In our vacuum gate valve a slide carries two round plates, 172 mm across at most, over the port. It then moves 9 mm further down and spreads them with balls. Datum: its centre when shut.

- Balls: eight pairs of 6 mm, each pair stacked through the slide, on a 114 mm circle centred 2 mm low. The plates' inner faces start 8.2 mm apart.
- Between the plates, a spring and its pockets reach 45 mm from the centre. A stop with nuts fills x = ±60 from 63.5 mm down.
- Drive: a 6 mm pin at (-24, 93) in 60 mm links, 9 mm apart. The lever's end swings out to x = -76.
- Guides: side strips 180 mm apart, for four 15 mm rollers on 5 mm shanks, which are pressed into the slide. The plate on the rollers' side has a skirt that reaches 91 mm down. Where the lower rollers pass, it is at most 67 mm wide to each side.
- Assembly: a 4.5 mm rod enters from the top at x = 8 to lift the spring.

A jam puts an estimated 3.6 kN along the links. No grease; 250 °C bake; 600 a year.

Everything here shares one thin layer between the plates, so the slide is a flat 316L plate, 8 mm thick, 0.1 mm clear of each plate. Rolled 8 mm plate can be several tenths too thick for the 8.2 mm gap, or too thin to be ground to 8 mm. So the outline and bore are laser-cut from thicker plate. Both faces are then ground to 8 mm, flat within 0.1 mm, and the channel is milled. The holes for balls, axles and pin are drilled and reamed in one set-up, which keeps them true to each other; laser-cut holes would be too rough for the pressed shanks.

- **Ball holes:** 6.1 mm, so each pair moves freely outward.
- **Middle:** a 94 mm bore clears the spring and its pockets by 2 mm.
- **Rollers:** at x = ±82.25, 66 mm up and 78 mm down. There they pass outside the round plates and the skirt, and have 0.25 mm play at each strip. The lower pair sits on two 16 mm wide legs. Between the legs the plate ends 61 mm down, above the stop.
- **Lug:** it stands 24 mm off centre, toward the lever's end. From the centre line, 60 mm links could not span the 76 mm. The pin presses on its hole with 3.6 kN/(6 x 8) = 75 MPa.
- **Channel:** 5 mm wide and 4.5 mm deep, for the rod.

The part in CadQuery (millimetres):

```python
"""Carriage. The lug stands off centre, so that the links stay steep enough all the way.
Drawn lying down: Y is up in the valve, and Z runs from 0 at the back face toward the plate with the spring's pockets."""

from math import cos, radians, sin, sqrt
import cadquery as cq

BODY_W = 192
STRIP_T = 6
ROOM_W = BODY_W - 2 * STRIP_T
BALL_D, BALL_CIRCLE, BALL_DROP = 6, 114, 2
BALLS = [(BALL_CIRCLE / 2 * cos(radians(a + 22.5)), BALL_CIRCLE / 2 * sin(radians(a + 22.5)) - BALL_DROP) for a in range(0, 360, 45)]
ROD_X = 8
ROD_W = 5
ROD_DEPTH = 4.5
MARK_D = 3
CARRIAGE_MARK = (0, 76)
CARRIAGE_W, CARRIAGE_H, CARRIAGE_T, CARRIAGE_BORE, LUG_X, LUG_Z = 178, 122, 8, 94, -24, 93
RAIL_W = 16
ROLLER_D = 15
ROLLER_Z = (-78, 66)
GUIDE_PLAY = 0.25
SHANK_D = 5
ROLLERS = [(s * ((ROOM_W - ROLLER_D) / 2 - GUIDE_PLAY), z) for s in (-1, 1) for z in ROLLER_Z]
LEVER_R = 8
PIN_D = 6

peak = LUG_Z + LEVER_R * sqrt(2) - CARRIAGE_H / 2
lug = (
    cq.Workplane("XY", origin=(LUG_X, CARRIAGE_H / 2, 0))
    .polyline([(-peak, 0), (peak, 0), (0, peak)])
    .close()
    .extrude(CARRIAGE_T)
    .edges("|Z")
    .edges(">Y")
    .fillet(LEVER_R)
)
rails = (
    cq.Workplane("XY", origin=(0, sum(ROLLER_Z) / 2, 0))
    .rarray(CARRIAGE_W - RAIL_W, 1, 2, 1)
    .slot2D(ROLLER_Z[1] - ROLLER_Z[0] + RAIL_W, RAIL_W, 90)
    .extrude(CARRIAGE_T)
)

carriage = (
    cq.Workplane("XY")
    .rect(CARRIAGE_W, CARRIAGE_H)
    .extrude(CARRIAGE_T)
    .union(lug)
    .union(rails)
    .faces(">Z")
    .workplane(origin=(0, 0, 0))
    .hole(CARRIAGE_BORE)
    .pushPoints(BALLS)
    .hole(BALL_D + 0.1)
    .pushPoints(ROLLERS)
    .hole(SHANK_D)
    .pushPoints([(LUG_X, LUG_Z)])
    .hole(PIN_D)
    .pushPoints([CARRIAGE_MARK])  # match mark
    .hole(MARK_D)
    .pushPoints([(ROD_X, LUG_Z / 2)])  # channel for the 4.5 rod that lifts the spring while the other plate is hooked on
    .rect(ROD_W, LUG_Z)
    .cutBlind(-ROD_DEPTH)
)

result = carriage
```
